A hydraulic cylinder pushes up against a fork on the side of a glass lifter's column. The fork's inner plate, 40 a year, is welded flat to the column's post, whose face reaches 39 mm in front of the cylinder pin's axis and 88 mm behind it, with the last 9 mm at each edge rounded. The 25 mm pin enters from outside and ends 5 mm short of the post. The cylinder's eye, 50 mm across, begins 20 mm from the post. Its barrel is wider: from 34 mm below the pin it comes within 18 mm of the post. A web 19 mm thick, which carries the fork's outer plate, is welded to this plate from 36 to 106 mm above the pin. The cylinder pushes with up to 39 kN, half of it on each plate. The column is painted and used outdoors.

The whole 39 kN ends up in this plate, since the outer half comes back through the web. The 20 mm beside the eye allows 19.05 mm S355 plate with about 1 mm to spare.

The thickness also serves the bore. The post closes its far side, so the reamer has to stop short of it, and the pin uses only the outer 14 mm. Less the chamfers, that gives about 19,600 / (25 × 12) = 65 MPa of bearing pressure.

Round the pin the eye has a 32 mm radius, which leaves 19.5 mm of steel beside the bore. It ends 2 mm above the full width of the barrel, so it can't grow. In front it passes the flat of the post by 2 mm, where the rounded corner leaves a gap of 0.2 mm that the weld fills. The plate then narrows to 44 mm at its top, 112 mm above the pin. So it reaches past the web and gives long weld seams on the post. It is laser-cut, and reamed in line with the outer plate after welding.

CAD program (build123d, mm):

```python
"""Inner cheek."""

import math
from build123d import *

T19 = 19.05
LEAD = 0.8  # chamfer at the mouth of each fitted bore
SIDES = (1, -1)
CYL_PIN_D = 25
CHEEK_R = 32
CHEEK_H = 112
GROOVE_DEEP = 3.5
KEEPER_PITCH = 30
KEEPER_LIP = 14


def rounded_outline(corners):
    """A sketch through corners (x, y) or (x, y, radius)."""
    with BuildSketch() as sketch:
        with BuildLine():
            Polyline(*[c[:2] for c in corners], close=True)
        make_face()
        for x, y, r in (c for c in corners if len(c) == 3):
            fillet(sketch.vertices().sort_by_distance((x, y, 0))[0], r)
    face = sketch.face()
    return face if face.normal_at().Z > 0 else -face


def tangent_point(centre, r, point, hand):
    """Where a line from point touches the circle, on its left (1) or right (-1) as seen from the centre."""
    a = math.atan2(point[1] - centre[1], point[0] - centre[0]) + hand * math.acos(r / math.dist(centre, point))
    return centre[0] + r * math.cos(a), centre[1] + r * math.sin(a)


def eye_outline(r, corners):
    """A round eye about the origin that runs out into the corners, listed anticlockwise."""
    with BuildSketch() as sketch:
        add(rounded_outline([(0, 0), tangent_point((0, 0), r, corners[0][:2], -1), *corners, tangent_point((0, 0), r, corners[-1][:2], 1)]))
        Circle(r)
    return sketch.sketch


def half_section(points):
    """A profile of (radius, z) points, to revolve about z."""
    return Plane.XZ * rounded_outline(points)


def holes(spots, d, plane=Plane.XY, depth=None):
    """Holes of the piece in hand: right through, or from the plane inward to depth."""
    with Locations(*[plane.location * Pos(*s) for s in spots]):
        Hole(d / 2, depth) if depth is None else Cylinder(d / 2, depth, align=(Align.CENTER, Align.CENTER, Align.MAX), mode=Mode.SUBTRACT)


def fitted_bore(d, z0, z1, at=(0, 0)):
    """A bore along z, with a lead-in at both ends."""
    r = d / 2
    revolve(Pos(*at) * half_section([(0, z0), (r + LEAD, z0), (r, z0 + LEAD), (r, z1 - LEAD), (r + LEAD, z1), (0, z1)]), Axis((*at, 0), (0, 0, 1)), mode=Mode.SUBTRACT)


def pair(middle, dx, dy=0):
    return [(middle[0] + s * dx, middle[1] + s * dy) for s in SIDES]


def keeper_screws(pin_d, way):
    """Where the two screws of a pin's keeper stand, above (1) or below (-1) the pin."""
    return pair((0, way * (pin_d / 2 - GROOVE_DEEP + 0.2 + KEEPER_LIP)), KEEPER_PITCH / 2)


t = T19
kept = False

with BuildPart() as cheek:
    extrude(eye_outline(CHEEK_R, [(22, CHEEK_H, 8), (-22, CHEEK_H, 8)]), t)
    fitted_bore(CYL_PIN_D, 0, t)
    if kept:
        holes(keeper_screws(CYL_PIN_D, 1), 6)

result = cheek.part
```
